A welding gun and its transformer hang in a cradle with two side plates. This part closes the cradle's back and is the face by which the whole unit is bolted up.

- Side plates: aluminium, 12.7 mm thick, inner faces 103 mm apart, with straight rear edges 222 mm high. The part joins both rigidly, and its outer face lies flush with their rear edges.
- Customer's adapter, measured from the centre of that face: four M10 screws at ±35 mm across and ±80 mm up; two 10 mm dowels at ±35 mm across, at mid-height. The screws come from the adapter's side.
- Transformer: its case stands 15 mm in from that face, behind all six holes.
- Load: 47 kg, with its centre of gravity up to 250 mm in front of the face. The weld force closes within the gun.
- Surroundings: weld spatter and dripping water.
- 200 a year.

The plate has to join two aluminium side plates for good and still offer an accurate bolting face. Welding does the first, so I use 6061-T6, which welds well, in the side plates' own thickness of 12.7 mm. A rectangle of 103 x 222 mm fills the space between them and is laser cut.

The weight makes a moment of 47 x 9.81 x 0.25 = 115 N m. Over the 160 mm between screw rows that is 720 N, or 360 N for each upper screw. M10 threads cut straight through the plate have 12.7 mm of engagement, 1.27 diameters, which is ample for that load and needs no nuts behind. The transformer's case leaves only 2.3 mm behind the plate, so screws and dowels may reach at most 14 mm in from the bolting face: a longer screw would run against the case before it clamps the adapter.

Welding pulls the plate out of place. The four threads and the two reamed dowel holes are therefore made only when the cradle has been welded, so that they sit true to the finished frame.

The part in build123d (millimetres):

```python
"""Rear plate. The origin lies in the bolting face, 128 mm above its centre; x points out toward the adapter, y across, z up."""

import math
from typing import NamedTuple
from build123d import *

FORE = (-1, 0, 0)


def tan(a):
    return math.tan(math.radians(a))


class Thread(NamedTuple):
    d: float
    pitch: float
    core: float


M10 = Thread(10, 1.5, 8.5)
DRILL_POINT = 118
LEAD = 0.4
REAM_ROOM = 0.7


class Holes(NamedTuple):
    """Like holes: their mouths, the way in, size and depth; kind is drill, flat (square floor), tap, ream or bore."""
    at: list
    way: tuple
    d: float
    depth: float
    kind: str = "drill"
    through: bool = False
    seat: tuple = None  # counterbore: diameter, depth
    thread: Thread = None
    lead: float = 0  # chamfer at the mouth
    pilot: tuple = None  # the hole under a tap or reamer: diameter, depth


def tapped(at, way, thread, depth, through=False, core_depth=None, seat=None, lead=LEAD):
    return Holes(at, way, thread.d, depth, "tap", through, seat, thread, lead, (thread.core, depth if through else core_depth or depth + 3 * thread.pitch))


def reamed(at, way, d, depth, through=False, lead=LEAD, core_depth=None, allowance=0.2):
    core = round(d - allowance, 1) if d < 13 else round(d) - 0.5
    return Holes(at, way, d, depth, "ream", through, lead=lead, pilot=(core, depth if through else core_depth or depth + REAM_ROOM))


def pair(x, y, z):
    return [(x, -y, z), (x, y, z)]


CHEEK_IN = 51.5
CHEEK_T = 12.7
CRADLE_TOP = -17
CRADLE_LOW = -239
FIXTURE_Y, FIXTURE_Z = 35, (-48, -208)  # four M10 and two dowel holes
REAR_PLATE_HOLES = {  # x from the fixture face
    "fixture screws": tapped([p for z in FIXTURE_Z for p in pair(0, FIXTURE_Y, z)], FORE, M10, CHEEK_T, through=True),
    "fixture dowels": reamed(pair(0, FIXTURE_Y, sum(FIXTURE_Z) / 2), FORE, 10, CHEEK_T, through=True),
}


def outline(*corners):
    """A closed outline through corners (u, v) or (u, v, radius)."""
    with BuildSketch() as shape:
        Polygon(*[c[:2] for c in corners], align=None)
        for u, v, radius in (c for c in corners if len(c) == 3):
            fillet(shape.vertices().sort_by_distance((u, v, 0))[0], radius)
    return shape.sketch


def panel(u0, u1, v0, v1, *radius):
    return outline((u0, v0, *radius), (u1, v0, *radius), (u1, v1, *radius), (u0, v1, *radius))


def spun(*profile):
    """A solid of revolution about z from a profile of (radius, z) or (radius, z, fillet)."""
    shape = outline(*profile)
    with BuildPart() as part:
        with BuildSketch(Plane.XZ):
            add(shape)
        revolve(axis=Axis.Z)
    return part.part


def hole_shape(h):
    r, seat_r, seat_z = h.d / 2, h.seat[0] / 2 if h.seat else 0, -h.seat[1] if h.seat else 0
    wall = [(seat_r, 0), (seat_r, seat_z)] if h.seat else []
    wall += [(r + h.lead, seat_z), (r, seat_z - h.lead)] if h.lead else [(r, seat_z)]
    depth = h.depth + h.through * 0.2
    if depth > h.lead - seat_z:
        wall.append((r, -depth))
    if h.pilot and not h.through:
        r, depth = h.pilot[0] / 2, h.pilot[1]
        wall += [(r, -h.depth), (r, -depth)]
    pointed = not h.through and (h.kind in ("drill", "tap") or h.kind == "ream" and depth > h.depth + 1)
    return spun((0, 0), *wall, (0, -depth - pointed * r / tan(DRILL_POINT / 2)))


def facing(point, way):
    """The place of a screw, plug or pin at that point, whose -z runs along way."""
    return Plane(point, z_dir=-Vector(way)).location


def drill(holes):
    for h in holes.values():
        shape = hole_shape(h)
        with Locations(*[facing(p, h.way) for p in h.at]):
            add(shape, mode=Mode.SUBTRACT)


holes = REAR_PLATE_HOLES

with BuildPart() as part:
    with BuildSketch(Plane.YZ):
        add(panel(-CHEEK_IN, CHEEK_IN, CRADLE_LOW, CRADLE_TOP))
    extrude(amount=-CHEEK_T)
    drill(holes)

result = part.part
```
